- Fills a round hole in the sloping nose of a toy quadcopter and aims a white lamp forward.
- Datum: centre of the disc's outer face, which lies flush with the nose.
- The hole is 13.2 mm wide at that face and narrows by 30° a side through a wall 1.2 mm thick. The wall is ABS.
- The lamp is a 3 mm LED: 3.0 mm body with a domed end, and a flange 3.8 mm across and 1 mm thick. The body stands 4.16 mm out of the flange. It goes in from behind and may stand out of the nose by 1 mm at most.
- The nose takes knocks in crashes, which push the disc inward.
- Yearly need: 200,000.

Knocks come from the front, so the disc is a plug with a conical edge: a blow presses it tighter into its seat. The edge follows the hole's 30° and is 0.04 mm smaller all round, which leaves room for cement. I choose ABS, because it bonds to an ABS wall with solvent cement.

A boss of 5 mm on the back has a bore of 3.06 for the lamp. It ends 3.45 mm behind the face, where the lamp's flange stops, so the dome stands 4.16 − 3.45 = 0.7 mm proud. A chamfer at the back of the bore leads the lamp in. The flange stops the lamp only toward the front, and a knock can land on the proud dome, so the lamp is glued into the bore. That takes epoxy glue, as solvent cement doesn't dissolve the lamp's epoxy body.

On the front, a dish 5.4 mm wide and 0.6 deep surrounds the dome. The shape is round and has no undercut, so it moulds between two plain halves.

The model, in FreeCAD:

```python
"""Nose disc."""

import FreeCAD as App
import Part
from FreeCAD import Vector
from math import radians, tan

END_WALL = 1.2
DISC_D = 13.2
DISC_CONE = 30
DISC_PLAY = 0.04
DISH_D, DISH_DEPTH, LAMP_BOSS_D, LAMP_DEPTH, LED_PLAY = 5.4, 0.6, 5, 3.45, 0.06
LEAD_IN = 0.3
LED_D = 3


def slope(angle):
    return tan(radians(angle))


rim, seat = DISC_D / 2 - DISC_PLAY, (LED_D + LED_PLAY) / 2
section = [
    (seat, -LAMP_DEPTH + LEAD_IN),
    (seat + LEAD_IN, -LAMP_DEPTH),
    (LAMP_BOSS_D / 2 - 0.05, -LAMP_DEPTH),
    (LAMP_BOSS_D / 2, -END_WALL),
    (rim - END_WALL * slope(DISC_CONE), -END_WALL),
    (rim, 0),
    (DISH_D / 2, 0),
    (DISH_D / 2 - LEAD_IN, -DISH_DEPTH / 2),
    (seat, -DISH_DEPTH),
]
profile = Part.makePolygon([Vector(x, 0, z) for x, z in section + section[:1]])
disc = Part.Face(profile).revolve(Vector(0, 0, 0), Vector(0, 0, 1), 360)

result = disc
Part.show(result)
```
